A lead screw moves an electron microscope's X-ray detector along an inclined aluminium rail, and weight and air pressure together push the screw toward the rail's lower end with an estimated 240 N, which this bearing must take. The screw lies in a channel 14 mm wide whose floor is 5.9 mm below its axis, and the detector's shoe passes 15.6 mm above that axis; measured from the rail's lower end, a gear hub on the screw ends at 44.80 mm, a steel neck 3.97 mm thick follows, and a 10 mm collar begins at 60.03 mm, beyond which the thread runs on to 112 mm with no other bearing. The screw is turned by hand, in room air, and 60 bearings are needed a year.

The collar pushes on the block's upper end, so the block is both thrust face and journal. It is milled from phosphor bronze, which runs well against the steel screw. The collar's ring of 66 mm² presses with 240 / 66 = 3.6 MPa, low for a screw turned by hand.

It is 15.17 mm long, which fills the neck but for 0.03 mm at each end. The 4 mm reamed bore is thus nearly four diameters long, and it needs to be, as no other bearing supports the overhanging thread.

The block stands on the channel's floor and against one wall. It is 13 mm wide, so 1 mm stays free on the other side for sliding it in, and 19.5 mm high, which leaves 2 mm under the shoe. Two M3 screws through the channel's wall hold it, 8.6 mm above the bore's axis and clear of the bore. If they took the whole thrust in shear, each would carry 240 / 2 = 120 N along the rail. As the thrust acts 8.6 mm below them and they stand 8 mm apart, 240 × 8.6 / 8 = 258 N up or down is added. Together that is √(120² + 258²) = 285 N on 5 mm², or 57 MPa, still low for a steel screw.

CAD program (build123d, mm):

```python
"""X ray thrust block. z runs up the rail from its lower end; the screw's axis lies at x = 0, y = -56.6."""

from math import cos, dist, radians, sin
from typing import NamedTuple
from build123d import *

UP = (0, 0, 1)
LEFT = (-1, 0, 0)
RIGHT = (1, 0, 0)
ORIGIN = (0, 0, 0)
HOME = Location()
ADD, CUT = Mode.ADD, Mode.SUBTRACT
UNDER_TIP = {2: 1.5, 3: 2, 4: 2.5, 5: 3, 6: 3.5, 8: 4, 10: 5}  # a blind tapped hole is so much deeper than its screw
RUN = 0.03


class Bolts(NamedTuple):
    """A set of like screws: thread, length, what they clamp, where their heads bear, and how deep these are sunk."""
    m: float
    length: float
    grip: float
    places: list
    sink: float = 0
    kind: str = "ISO4762"


def facing(way, point=ORIGIN):
    """A place whose z axis points that way; its x axis is level."""
    across = Vector(UP).cross(Vector(way))
    return Plane(point, across if across.length > 1e-6 else RIGHT, way).location


def spots(seat, way, points):
    return [seat * facing(way, point) for point in points]


def heading(azimuth, rise=0):
    return (cos(radians(azimuth)) * cos(radians(rise)), sin(radians(azimuth)) * cos(radians(rise)), sin(radians(rise)))


BEAM_X, BEAM_Y = -18, 280  # the optical axis
SPECIMEN_Z = 950


def on_beam(z):
    return Pos(BEAM_X, BEAM_Y, z)


SPECIMEN = on_beam(SPECIMEN_Z)
TAKE_OFF = 30
XRAY_WAY = heading(180, TAKE_OFF)
XRAY = SPECIMEN * facing(XRAY_WAY)  # z runs out along the detector, x to the front
XRAY_PORT = (136, 192)
GEAR_HUB = 6.8
WORM_SHAFT_D = 4
XRAY_FLANGE_S = (XRAY_PORT[1], 224)
CRYOSTAT_S = (375, 415, 510)
XRAY_FLANGE, CRYOSTAT, XRAY_RAIL = (XRAY * Pos(0, 0, s) for s in (XRAY_FLANGE_S[0], CRYOSTAT_S[0], XRAY_FLANGE_S[1]))
XRAY_CHANNEL = (7, -62.5)
XRAY_SCREW_Y = -56.6
XRAY_GEAR_S = 38
XRAY_BLOCK_S = 60
XRAY_BLOCK_SCREWS = Bolts(3, 16, 10, spots(XRAY_RAIL, LEFT, [(-XRAY_CHANNEL[0] - 10, -48, s) for s in (48.5, 56.5)]), 13)
SKETCH_PLANE = {"x": Plane.YZ, "y": Plane.XZ, "z": Plane.XY}
STANDING = (Align.CENTER, Align.CENTER, Align.MIN)


def outline(points):
    """A closed sketch through (u, v) or (u, v, corner radius)."""
    corners = [p[:2] for p in points]
    area = sum(a[0] * b[1] - a[1] * b[0] for a, b in zip(corners, corners[1:] + corners[:1]))
    with BuildSketch() as sketch:
        Polygon(*(corners if area > 0 else corners[::-1]), align=None)
        for radius in sorted({p[2] for p in points if len(p) > 2 and p[2]}):
            fillet([v for v in sketch.vertices() if any(p[2:] == (radius,) and dist(p[:2], (v.X, v.Y)) < 1e-4 for p in points)], radius)
    return sketch.sketch


def prism(axis, points, span, mode=ADD, seat=HOME):
    """An outline in the other two axes, extruded over span along the axis."""
    start = -max(span) if axis == "y" else min(span)
    extrude(seat * SKETCH_PLANE[axis].offset(start).location * outline(points), abs(span[1] - span[0]), mode=mode)


def block(x, y, z, mode=ADD, r=0, axis="z", seat=HOME):
    """A block between limits; r rounds its edges along the axis."""
    u, v, span = {"x": (y, z, x), "y": (x, z, y), "z": (x, y, z)}[axis]
    prism(axis, [(u[0], v[0], r), (u[1], v[0], r), (u[1], v[1], r), (u[0], v[1], r)], span, mode, seat)


def boss(d, span, *places, mode=ADD):
    """A cylinder at each place, over span along its z."""
    with Locations(*[place * Pos(0, 0, min(span)) for place in places or [HOME]]):
        Cylinder(d / 2, abs(span[1] - span[0]), align=STANDING, mode=mode)


def bore(d, span, *places):
    boss(d, span, *places, mode=CUT)


def local(seat, places):
    return [seat.inverse() * place for place in places]


def tap(seat, *sets):
    """Tapped or pilot holes for these screws, in the piece that sits at seat."""
    for screws in sets:
        d, spare = (round(0.8 * screws.m, 1), screws.m / 2) if screws.kind == "TAPPING" else (screws.m, UNDER_TIP[screws.m])
        bore(d, (-screws.length - spare, -screws.grip + 0.1), *local(seat, screws.places))


# Takes the collar of the lead screw
with BuildPart() as part:
    span = (XRAY_GEAR_S + GEAR_HUB + RUN, XRAY_BLOCK_S)
    block((-XRAY_CHANNEL[0], 6), (XRAY_CHANNEL[1], -43), span)
    bore(WORM_SHAFT_D, span, Pos(0, XRAY_SCREW_Y))
    tap(XRAY_RAIL, XRAY_BLOCK_SCREWS)

result = part.part
```
